4,000 a year, used in pairs, in the toggle that shuts and opens a breaker's contacts.

- The part joins two parallel axes 23.3 mm apart: the contact carrier's rivet and the toggle's knee.
- Carrier end: a shoulder rivet with a 3.6 mm tenon. It holds the pair 15.8 mm apart, outside a carrier 15.4 mm wide. Part and rivet turn together.
- Knee end: a 5 mm pin of C45 steel, 40 mm long, shared by the pair. The upper links turn on it with 5.1 mm holes, and two springs hook onto it outside the pair. It must not slide sideways.
- Load: about 95 N in compression on each part with the contacts shut (estimate), with knocks at each switching.
- Dry and closed in.

Two holes at the right distance are all that the toggle needs here, so the link is a flat bar with round ends: 34.3 × 11 × 2 mm. The ends are concentric with the holes, so no corner swings out as the toggle folds.

The load is small. Beside the knee hole the section is (11 - 5) × 2 = 12 mm², and 95 N gives 8 MPa. Mild steel is ample; it is zinc plated.

The two holes do different work. The one for the rivet is 3.6 mm and is clamped against the shoulder. The one for the knee is reamed to 4.98 mm, 0.02 mm under the pin. The pin is pressed into both links, which keeps it from sliding without clips, and the upper links turn on its harder steel.

The outline is laser cut, as 4,000 simple blanks a year do not need a die. Both holes are then drilled in a jig, so that the two links of a pair match and the pin stays square to them.

The model, in CadQuery:

```python
"""Lower link."""

import cadquery as cq

TIGHT = 0.02  # holes for pressed pins are reamed this much under
TOGGLE_T = 2
TOGGLE_W = 11
PIVOT_D = 5
PIN_D = 4
IMPACT_D = 6
TENONS = {PIN_D: 3, PIVOT_D: 3.6, IMPACT_D: 4.5}  # of the shoulder rivets
TENON_D = TENONS[PIVOT_D]
LOWER_L = 23.3

link = (
    cq.Workplane("XZ")
    .moveTo(LOWER_L / 2, 0)
    .slot2D(LOWER_L + TOGGLE_W, TOGGLE_W)
    .moveTo(0, 0)
    .circle(TENON_D / 2)
    .moveTo(LOWER_L, 0)
    .circle((PIVOT_D - TIGHT) / 2)
    .extrude(TOGGLE_T / 2, both=True)
)

result = link
```
